- Turns and carries the roller at the mouth of a ball intake. Positions are x from the mouth's centre line.
- Two bearings with half-inch (12.7 mm) hex bores, from 264 to 272 mm out on each side. Their housings end 294 mm out.
- Drive: a half-inch hex socket on the left, 18 mm deep, its mouth at x −348 mm.
- The roller's plugs have hex bores. Cross pins of 5/32 inch lie at x −186.5 and 222.5 mm.
- Torque 5 N m at peak, up to 1,500 rpm. The ball presses with about 25 N.
- The drive may hang unsupported on the left end: 23 N, about 260 mm outside the bearing.
- It hangs well ahead of the rig's feet, so weight counts.
- One shaft.

Bearings, plugs and socket all take a half-inch hexagon, so the shaft is half-inch hex stock used as it comes: no keyways, no turned seats. In 7075 aluminium it weighs about 0.26 kg. Steel would be 0.72 kg, hanging out in front of the feet.

Sawn to 656 mm, it runs from x −366 mm, the bottom of the socket, to x 290 mm, 4 mm inside the right housing. The corners at both ends are filed back 0.35 mm so that bearings and socket start easily.

A 750 mm shaft would turn bare for 90 mm outside the right housing, where it can wind in a cuff or hair, and nothing needs it there. On the left, 54 mm would turn bare between housing and socket, so a loose 74 mm length of half-inch PVC pipe (bore 15.8 mm) is slipped over the shaft there before the drive goes on. It reaches into the housing as far as the bearing, with 2 mm of play, and can stand still when something touches it. The pipe is a piece of its own: the model below is the shaft alone.

Two 4 mm holes go across, through opposite flats where a drill starts square, at 179.5 and 588.5 mm from the left end. Torsion is small: 5 N m on a round bar of 12.7 mm would make 12 MPa. The hanging drive bends the hexagon more: 23 × 260 / 213 = 28 MPa. Both are far below what 7075 bears. The stock is sold anodised, so there is no finishing to do.

CAD program (FreeCAD, mm):

```python
"""Lower shaft. It lies along z, from its left end (x -366) at z = 0."""

import math
import FreeCAD as App
import Part
from FreeCAD import Vector

HEX = 12.7
SHAFT_START = -366
SHAFT_LENGTH = 656  # ends inside the right bearing's housing, so that no bare end turns outside it
SHAFT_END_BREAK = 0.35  # filed off the corners
TUBE_START = -193
TUBE_LENGTH = 422
SLEEVE_D = 34
SLEEVE_LENGTH = 409
PIN_D = 4  # hole for 5/32 inch spring pins
PIN_INSET = (TUBE_LENGTH - SLEEVE_LENGTH) / 2
PIN_X = (TUBE_START + PIN_INSET, TUBE_START + TUBE_LENGTH - PIN_INSET)


def hexagon(across):
    radius = across / math.sqrt(3)
    corners = [Vector(radius * math.cos(math.radians(a)), radius * math.sin(math.radians(a)), 0) for a in range(0, 360, 60)]
    return Part.Face(Part.makePolygon(corners + corners[:1]))


def half_section(points):
    """Points (radius, height) of something that is revolved about z."""
    corners = [Vector(0, r, h) for r, h in points]
    return Part.Face(Part.makePolygon(corners + corners[:1]))


def cut_pin_holes(shape, *stations):
    """Holes along y for the spring pins, through two flats of the hexagon."""
    for h in stations:
        shape = shape.cut(Part.makeCylinder(PIN_D / 2, SLEEVE_D, Vector(0, -SLEEVE_D / 2, h), Vector(0, 1, 0)))
    return shape


end = HEX / math.sqrt(3) - SHAFT_END_BREAK
rim = end + 2
shaft = hexagon(HEX).extrude(Vector(0, 0, SHAFT_LENGTH))
envelope = half_section([(0, 0), (end, 0), (rim, 2), (rim, SHAFT_LENGTH - 2), (end, SHAFT_LENGTH), (0, SHAFT_LENGTH)])
shaft = shaft.common(envelope.revolve(Vector(0, 0, 0), Vector(0, 0, 1), 360))
shaft = cut_pin_holes(shaft, *[x - SHAFT_START for x in PIN_X])

result = shaft
Part.show(result)
```
